This small shoe rides on the steel cover strip of our linear module, just inside the carriage's hood, and presses the strip down so that magnets catch its edges.

Take the strip's top as datum. The strip is 0.2 mm thick and lies on two rails whose inner edges are 64 mm apart; between them nothing supports it. A leaf spring holds the shoe. The spring's end is flat, 0.4 mm thick, 36 mm wide and 6 mm long in the direction of travel, with its underside 2.8 mm above the strip. It has two 2.6 mm holes, 24 mm apart. Above it, the hood leaves about 3 mm.

The shoe slides both ways at up to 0.2 m/s, dry, under a few newtons, and meets the strip while it still slopes. It must not come loose or scratch. Make it for 2,000 a year.

Dry sliding on polished steel at low force is work for acetal.

The strip hangs free between the rails, so where the shoe presses matters. The shoe is straight and 50 mm long, and its ends bear 7 mm from each rail's edge, where the strip is best supported. A short shoe would push the middle down into the gap.

It is 6 mm wide, like the spring's flat end, and 2.8 mm thick, which fills the space down to the strip. The underside is crowned to a 10 mm radius. Its edges stand almost 0.5 mm clear and cannot dig in, whichever way it runs or the strip slopes.

Two 2.5 mm studs pass through the spring's holes. They are moulded plain and then formed hot into heads 4 mm across and 1 mm high. That holds the shoe without loose screws and stays within the 3 mm under the hood.

The part in OpenSCAD (millimetres):

```openscad
// Hold-down shoe. Its top is z = 0. As moulded, the studs are plain.

$fn = 96;
eps = 0.01;

TOP_Z = 57;
STRIP_T = 0.2;
LEAF_T = 0.4;
LEAF_SCREW_Y = 12;
SHOE_L = 50;
SHOE_W = 7;
SHOE_Z = 60;
SHOE_CROWN_R = 10;
STUD_D = 2.5;
STUD_HEAD = [4, 1];
SIDES = [-1, 1];
SHOE_T = SHOE_Z - TOP_Z - STRIP_T;
staked = true;

head_d = STUD_HEAD[0];
head_h = STUD_HEAD[1];

module crowned_bar() {
    rotate([90, 0, 0])
        linear_extrude(SHOE_L, center = true)
            intersection() {
                translate([-(SHOE_W - 1) / 2, -SHOE_T])
                    square([SHOE_W - 1, SHOE_T]);
                translate([0, SHOE_CROWN_R - SHOE_T])
                    circle(SHOE_CROWN_R, $fn = 360);
            }
}

module stud() {
    stud_h = LEAF_T + (staked ? eps : head_h * pow(head_d / STUD_D, 2));
    translate([0, 0, -eps])
        cylinder(d = STUD_D, h = stud_h + eps);
    if (staked)
        translate([0, 0, LEAF_T])
            cylinder(d = head_d, h = head_h);
}

union() {
    crowned_bar();
    for (s = SIDES)
        translate([0, s * LEAF_SCREW_Y, 0])
            stud();
}
```
